This shaft carries one wheel of a sewer crawler and takes its drive from a gear train. Positions are distances from the crawler's middle.
- Needle bearings without inner rings: 20 mm shaft from 32.3 to 42.3, 22 mm shaft from 50.5 to 60.5.
- Side thrust goes to the frame's face at 42.5 and the cover's at 50.3.
- Drive: a 24-tooth idler, module 1.5, at 40.5 mm centres, 7 mm wide from 42.9. The shaft turns at 24/30 of the idler's speed.
- A double-lip rubber seal for a 22 mm shaft sits from 60.5 to 66.5, with grit outside it. The shaft is pushed through it at assembly.
- The wheel's hub has a 14 mm hexagon bore from 69.5 to 82, with a 22.5 mm recess from 67. An M8 screw and washer hold it on.
- Loads: 110 N at the tyre, 137.5 out; 23 N m peak.
- 600 a year.

Needles and seal lips both run on the shaft itself, so it must be hard and must not rust. Stainless 420 at 54 HRC does both.

The 30-tooth gear is cut on the same piece, which saves a joint in a space under 8 mm wide. The axle is turned, its hexagon milled and its teeth hobbed; then it is hardened and ground. Collars of 34 mm beside the teeth take the side thrust, with 0.1 mm of play at each face.

Beyond the seal's outer lip a 20 degree cone drops from 22 to 19.6 mm and spreads the lips gently at assembly. The hexagon is 15.8 mm over its corners, so they pass the lips without touching. It ends at 81, 1 mm short of the hub, so the washer clamps the wheel against the shoulder.

The tyre's load, 68 mm outside the hexagon's root, makes 7.5 N m there: about 29 MPa in the weakest section, round the screw's hole. The drive's peak of 23 N m passes through the same section and adds about 49 MPa of shear. Together that is √(29² + 3 × 49²), about 90 MPa, where this steel at 54 HRC yields at well over 1000 MPa.

CAD program (FreeCAD, mm):

```python
"""Axle."""

import math
import FreeCAD as App
import Part
from FreeCAD import Vector


def polar(radius, degrees):
    return Vector(radius * math.cos(math.radians(degrees)), radius * math.sin(math.radians(degrees)), 0)


PITCH = {2: 0.4, 2.5: 0.45, 3: 0.5, 4: 0.7, 5: 0.8, 6: 1, 8: 1.25}
INNER_NEEDLES = (20, 26, 10)
OUTER_NEEDLES = (22, 28, 10)
HEX_PLAY = 0.06
BACKLASH = 0.1
END_PLAY = 0.1
LIP_RAMP = 20
CORE_X = 42.5
TRAIN_M = 1.5
AXLE_TEETH = 30
TRAIN_X = 42.9
TRAIN_W = 7
CASE_X = 50.3
AXLE_D, AXLE_COLLAR, AXLE_HEX, HEX_D, HEX_X, AXLE_END = OUTER_NEEDLES[0], 34, 14, 15.8, 69.5, 81  # HEX_D: over the hexagon's corners
AXLE_CONE_D = 19.6
NEEDLES_SUNK = 0.2
INNER_BEARING_X = CORE_X - NEEDLES_SUNK - INNER_NEEDLES[2]


def section(*corners):
    """Half section of a round piece from corners (diameter, z) or (diameter, z, chamfer)."""
    points, outline = [Vector(0, c[0] / 2, c[1]) for c in corners], []
    for k, (corner, point) in enumerate(zip(corners, points)):
        ends = (points[k - 1], points[(k + 1) % len(points)])
        outline += [point + (end - point).normalize() * corner[2] for end in ends] if len(corner) > 2 else [point]
    return Part.Face(Part.makePolygon(outline + outline[:1]))


def turned(*corners):
    return section(*corners).revolve(Vector(0, 0, 0), Vector(0, 0, 1), 360)


def ramp(wide, narrow, degrees):
    """The length of a cone between two bores."""
    return (wide - narrow) / 2 / math.tan(math.radians(degrees))


def tapped(d, engaged):
    """A blind tapped hole for a screw that enters so far."""
    pitch = PITCH[d]
    core, thread = round(d - pitch + 0.001, 2 if d < 3 else 1), engaged + 1.5 * pitch
    drilled = thread + 1.5 * pitch + 0.1
    return turned((0, 0), (d, 0), (d, -thread), (core, -thread), (core, -drilled), (0, -drilled - 0.3 * core))


def hexagon(flats):
    """A hexagon with a corner on x."""
    radius = flats / 2 / math.cos(math.radians(30))
    corners = [polar(radius, 60 * k) for k in range(6)]
    return Part.Face(Part.makePolygon(corners + corners[:1]))


def prism(face, start, end):
    """Extrudes a face in XY along z, from start to end."""
    return face.translated(Vector(0, 0, start)).extrude(Vector(0, 0, end - start))


def teeth(module, count):
    """An involute gear's outline, 20 degrees, with a tooth on x."""
    pitch_r, pressure = module * count / 2, math.radians(20)
    base, tip, root = pitch_r * math.cos(pressure), pitch_r + module, pitch_r - 1.25 * module

    def flank(radius, side, turn):
        roll = math.acos(base / max(radius, base))
        half = math.pi / (2 * count) - BACKLASH / (2 * pitch_r) + math.tan(pressure) - pressure - math.tan(roll) + roll
        return polar(radius, turn + side * math.degrees(half))

    start = max(base, root)
    middle = (start + tip) / 2
    step = 360 / count
    edges = []
    for k in range(count):
        turn = k * step
        edges += [
            Part.LineSegment(flank(root, -1, turn), flank(start, -1, turn)).toShape(),
            Part.Arc(flank(start, -1, turn), flank(middle, -1, turn), flank(tip, -1, turn)).toShape(),
            Part.Arc(flank(tip, -1, turn), polar(tip, turn), flank(tip, 1, turn)).toShape(),
            Part.Arc(flank(tip, 1, turn), flank(middle, 1, turn), flank(start, 1, turn)).toShape(),
            Part.LineSegment(flank(start, 1, turn), flank(root, 1, turn)).toShape(),
            Part.Arc(flank(root, 1, turn), polar(root, turn + step / 2), flank(root, -1, turn + step)).toShape(),
        ]
    return Part.Face(Part.Wire(edges))


def axle_from(*inner_end):
    """An axle with its gear, from its inner end outward; z is the distance from the robot's middle.

    Its collar takes the side thrust. The needles run on it, and at its 54 HRC keep three quarters of their rating: 1.4 kN at the tyre, twelve times the wheel's load."""
    inner, outer = CORE_X + END_PLAY, CASE_X - END_PLAY
    axle = turned(*inner_end, (INNER_NEEDLES[0], inner), (AXLE_COLLAR, inner), (AXLE_COLLAR + 1, TRAIN_X), (AXLE_COLLAR + 1, TRAIN_X + TRAIN_W), (AXLE_COLLAR, outer),
                  (AXLE_D, outer), (AXLE_D, HEX_X - ramp(AXLE_D, AXLE_CONE_D, LIP_RAMP)), (AXLE_CONE_D, HEX_X), (HEX_D, HEX_X), (HEX_D, AXLE_END, 1), (0, AXLE_END))
    axle = axle.fuse(prism(teeth(TRAIN_M, AXLE_TEETH), TRAIN_X, TRAIN_X + TRAIN_W)).removeSplitter()
    around_hex = Part.makeCylinder(AXLE_D, AXLE_END - HEX_X, Vector(0, 0, HEX_X))
    around_hex = around_hex.cut(prism(hexagon(AXLE_HEX - HEX_PLAY), HEX_X, AXLE_END))
    axle = axle.cut(around_hex)
    axle = axle.cut(tapped(8, 11).translated(Vector(0, 0, AXLE_END)))
    return axle.removeSplitter()


result = axle_from((0, INNER_BEARING_X + 0.5), (INNER_NEEDLES[0], INNER_BEARING_X + 0.5, 0.5))
Part.show(result)
```
